In a valve actuator, a lead screw that must not turn moves a valve stem 30 mm. Your part joins the two in the open yoke. Heights are from the stem's top, where the screw's end rests on it.

- **Screw:** 9.96 mm spigot up to +13, cross hole for a 4 mm pin at +5.
- **Stem:** 9.95 mm, up to 0.4 mm off the screw's axis; its groove is centred at -5.
- **Clip:** 3 mm thick, pushed in level at -5 from the side. Two prongs reach 6.1 mm from the axis; two sprung arms, 11.7 to 13.3 mm out, hook behind a 22 mm thick body.
- **Columns:** flat ovals 20 x 12 mm, centred 56 mm either side, broad side toward the axis. They take the screw's torque, up to 5.4 N m.
- **Markers:** two slide on one column; push one down from +2, the other up from +8.
- **Bellows:** grips a 20 mm collar, +8 to +13.

Upward pull reaches 4,500 N; downward thrust passes from screw to stem. Damp air. 3,000 a year.

The part has to hold the screw, free the stem, admit a clip and reach both columns. Investment casting in stainless 304 gives windows, slot and forks in one piece that withstands the damp. The bore and the pin hole are finished afterwards.

A cage 22 x 58 x 23 mm surrounds the joint. Its 10 mm bore fits the spigot and opens to 10.8 mm below the stem's top, so a stem that is off line is not forced sideways. A 13 x 3.4 mm slot takes the prongs with the same 0.4 mm of freedom. Windows of 14 x 12 mm on either side admit the sprung arms.

The pin bears on 6 mm of wall at each end: 4,500 / (2 × 6 × 4) = 94 N/mm².

A 6 mm bar ends in forks that cup the columns' inner sides with 0.3 mm of play. They bear on the rounded flanks with a lever of about 48 mm, so 5.4 N m puts some 56 N on each. The bar's lower and upper faces push the markers. A 20 mm boss carries the bellows.

The model, in CadQuery:

```python
"""Coupler. Joins spindle and stem, which floats in it. Its forks run on the columns, keep the spindle from turning and push the markers.

Here z = 0 is the underside of the cage, 15 mm below the stem's top. COUPLER_Z, CLIP_Z, STEM_TOP and CROSS_PIN_Z are heights in the whole valve; only their differences count.
"""

import cadquery as cq

STEM_D = 10
STEM_TOP = 338
CLIP_Z = 333
CLIP_T = 3
CLIP_PLAY = 0.4
COLUMN_Y = 56
COLUMN_W = 20
COLUMN_T = 12
COUPLER_Z, CAGE_W, CAGE_L, CAGE_H, BAR_W, BAR_T, FORK_W, FORK_Y = 323, 22, 58, 23, 14, 6, 22, (46, 52.5)
WINDOW_Y, WINDOW_W, WINDOW_H, BARREL_D, STEM_FLOAT = 11.5, 14, 12, 17, 0.4
COUPLER_BOSS_D, COUPLER_H, CROSS_PIN, CROSS_PIN_Z = 20, 28, 4, 343
PRONG_Y = (3.1, 6.1)


def column_section(grown=0):
    return (
        cq.Workplane("XY", origin=(0, 0, CAGE_H - BAR_T))
        .rarray(1, 2 * COLUMN_Y, 1, 2)
        .slot2D(COLUMN_W + 2 * grown, COLUMN_T + 2 * grown)
    )


def coupler_openings():
    """The two windows, the one between them that shows the barrel, and the slot for the clip."""
    barrel_window = (
        cq.Workplane("YZ", origin=(-CAGE_W / 2, 0, CLIP_Z - COUPLER_Z))
        .rect(BARREL_D, WINDOW_H)
        .extrude(CAGE_W / 4)
        .edges("|X")
        .fillet(1.5)
        .cut(cq.Workplane("XY").circle(BARREL_D / 2).extrude(CAGE_H))
    )
    middle = cq.Workplane("YZ", origin=(0, 0, CLIP_Z - COUPLER_Z))
    windows = (
        middle.rarray(2 * WINDOW_Y + WINDOW_W, 1, 2, 1)
        .box(WINDOW_W, WINDOW_H, CAGE_W)
        .edges("|X")
        .fillet(1.5)
    )
    clip_slot = cq.Workplane("YZ", origin=(0, 0, CLIP_Z - COUPLER_Z)).box(
        2 * (PRONG_Y[1] + STEM_FLOAT), CLIP_T + CLIP_PLAY, CAGE_W
    )
    return windows.union(clip_slot).union(barrel_window)


drilled = True

forks = (
    cq.Workplane("XY", origin=(0, 0, CAGE_H - BAR_T))
    .rarray(1, sum(FORK_Y), 1, 2)
    .rect(FORK_W, FORK_Y[1] - FORK_Y[0])
    .extrude(BAR_T)
    .edges("|Z")
    .fillet(1)
)
bar = (
    cq.Workplane("XY", origin=(0, 0, CAGE_H - BAR_T))
    .rect(BAR_W, 2 * COLUMN_Y)
    .extrude(BAR_T)
    .union(forks)
    .cut(column_section(0.3).extrude(BAR_T))
)
cage = cq.Workplane("XY").rect(CAGE_W, CAGE_L).extrude(CAGE_H).edges("|Z").fillet(1.5)
boss = cq.Workplane("XY").circle(COUPLER_BOSS_D / 2).extrude(COUPLER_H)
pockets = (
    cq.Workplane("XY", origin=(0, 0, CAGE_H))
    .rarray(12, 39, 2, 2)
    .slot2D(13, 3, 90)
    .extrude(-2.5)
)

coupler = bar.union(cage).union(boss).cut(coupler_openings()).cut(pockets)

if drilled:
    coupler = (
        coupler.cut(cq.Workplane("XY").circle(STEM_D / 2).extrude(COUPLER_H))
        .cut(cq.Workplane("XY").circle(STEM_D / 2 + STEM_FLOAT).extrude(STEM_TOP - COUPLER_Z))
        .cut(
            cq.Workplane("YZ", origin=(-CAGE_W, 0, CROSS_PIN_Z - COUPLER_Z))
            .circle(CROSS_PIN / 2)
            .extrude(2 * CAGE_W)
        )
    )

result = coupler
```
